Posts hold the upper plate of a quadcopter 22.5 mm above its main deck, four in each aircraft and 4,000 a year. M3 screws enter on the axis from both ends, by 4 mm from above and 4 or 5 mm from below, and soft sleeves with a 4.9 mm bore are pushed over the post and should grip with about 0.1 mm of stretch. A battery strapped to the upper plate pulls with up to 19 N, which one post may have to carry alone in the worst case; the aircraft flies outdoors in damp air.

The sleeves set the outside at 5.0 mm, and the gap between the plates sets the length at 22.5 mm. Both suit bright bar that is only faced, chamfered, drilled, tapped and parted off. Aluminium 6061-T6 keeps the post light, and anodising protects it from damp.

Each end has an M3 thread 7 mm deep, in a bore drilled to 8 mm. The longest screw enters by 5 mm, so it clamps before it reaches the end of the thread. About 5 mm of solid metal remains between the two drill points.

The wall round the thread is 1 mm. In tension that leaves π/4 × (5² − 3²) = 12.6 mm², so 19 N gives only 1.5 MPa.

Both outer edges have a 0.3 mm chamfer, which lets a tight sleeve start without being cut. The two ends are alike, so the post can't be fitted upside down.

The part in CadQuery (millimetres):

```python
"""Standoff."""

from math import radians, tan
import cadquery as cq

STANDOFF_D, STANDOFF_L, STANDOFF_CHAMFER = 5, 22.5, 0.3
TAP_DRILL = {2: 1.6, 3: 2.5}
DRILL_POINT = 118
THREAD_LEAD = 0.15
STANDOFF_THREAD, STANDOFF_BORE = 7, 8  # the longest screw reaches 5 into a standoff


def tapped_hole(d, thread, bore):
    """A drilled, countersunk and tapped hole, from z = 0 down."""
    core = TAP_DRILL[d] / 2
    section = [
        (0, 0),
        (d / 2 + THREAD_LEAD, 0),
        (d / 2, -THREAD_LEAD),
        (d / 2, -thread),
        (core, -thread),
        (core, -bore),
        (0, -bore - core / tan(radians(DRILL_POINT / 2))),
    ]
    return cq.Workplane("XZ").polyline(section).close().revolve(360, (0, 0, 0), (0, 1, 0))


hole = tapped_hole(3, STANDOFF_THREAD, STANDOFF_BORE)

result = (
    cq.Workplane("XY")
    .circle(STANDOFF_D / 2)
    .extrude(STANDOFF_L)
    .edges("%CIRCLE")
    .chamfer(STANDOFF_CHAMFER)
    .cut(hole.translate((0, 0, STANDOFF_L)))
    .cut(hole.rotate((0, 0, 0), (1, 0, 0), 180))
)
```
